The wheel driver of our delivery robot must come out downward, and its opening must then give access to the plugs behind it. Please design the plate that carries the driver and closes that opening.

The opening is 158 x 103 mm, in a plate whose underside is 114 mm above the floor. Four M5 threads surround it on 178 x 70, about the same centre. The driver weighs 0.42 kg and measures 150 x 97 x 31. It stands upward through the opening, also centred, and is held by M4 screws from above on 138 x 72.

The casters' top plates begin 108 mm to each side of the centre, and their wheels sweep beneath, up to 76 mm above the floor. Toward the robot's middle a cross tube runs along the opening, under the same plate; its face is 60 mm from the opening's centre. Indoors, dry, with the odd knock from below. 300 a year.

The driver weighs only 4 N, so handling and knocks set the plate, not the load. I use flat 2.5 mm S235, laser-cut and powder-coated, with no folds.

At 196 x 117 it laps the opening by 19 mm at the ends, where the M5 screws sit, and by 7 mm along the long sides. Its ends stay 10 mm clear of the caster plates, and its long side 1.5 mm clear of the cross tube, so it can't grow wider there. The M5 holes are 5.5 mm.

The driver's screws come from above, and 2.5 mm is too thin for a lasting M4 thread. So the four M4 holes take clinch nuts, pressed in from below; they stand down only 2 mm, far above the caster wheels. Driver and plate are joined on the bench and go up as one unit. Four screws bring them down again.

The model, in CadQuery:

```python
"""Belly plate, drawn in its place: z = 0 is the floor, and x = y = 0 the robot's middle.

The opening's centre lies at x = 0, y = -170.
"""

import cadquery as cq

SKIRT = 120  # top of the plate that has the opening
FRAME_T = 2.5
PLATE_T = 6
CLEAR = {3: 3.4, 4: 4.5, 5: 5.5, 6: 6.6}
CLINCH = {3: (4.2, 6.3, 1.5), 4: (5.4, 7.9, 2), 5: (6.4, 8.7, 2), 6: (8.7, 11, 4)}  # shank, body, height
UNDER = SKIRT - PLATE_T
DRIVER_Y = -170
DRIVER_HOLES = (138, 72)
BELLY = (196, 117)
BELLY_HOLES = (178, 70)


def make_belly_plate():
    top = cq.Workplane("XY", origin=(0, DRIVER_Y, UNDER))
    plate = top.rect(*BELLY).extrude(-FRAME_T).edges("|Z").fillet(6)
    belly_bolts = top.rarray(*BELLY_HOLES, 2, 2).circle(CLEAR[5] / 2).extrude(-FRAME_T)
    driver_bolts = top.rarray(*DRIVER_HOLES, 2, 2).circle(CLINCH[4][0] / 2).extrude(-FRAME_T)
    return plate.cut(belly_bolts).cut(driver_bolts)


result = make_belly_plate()
```
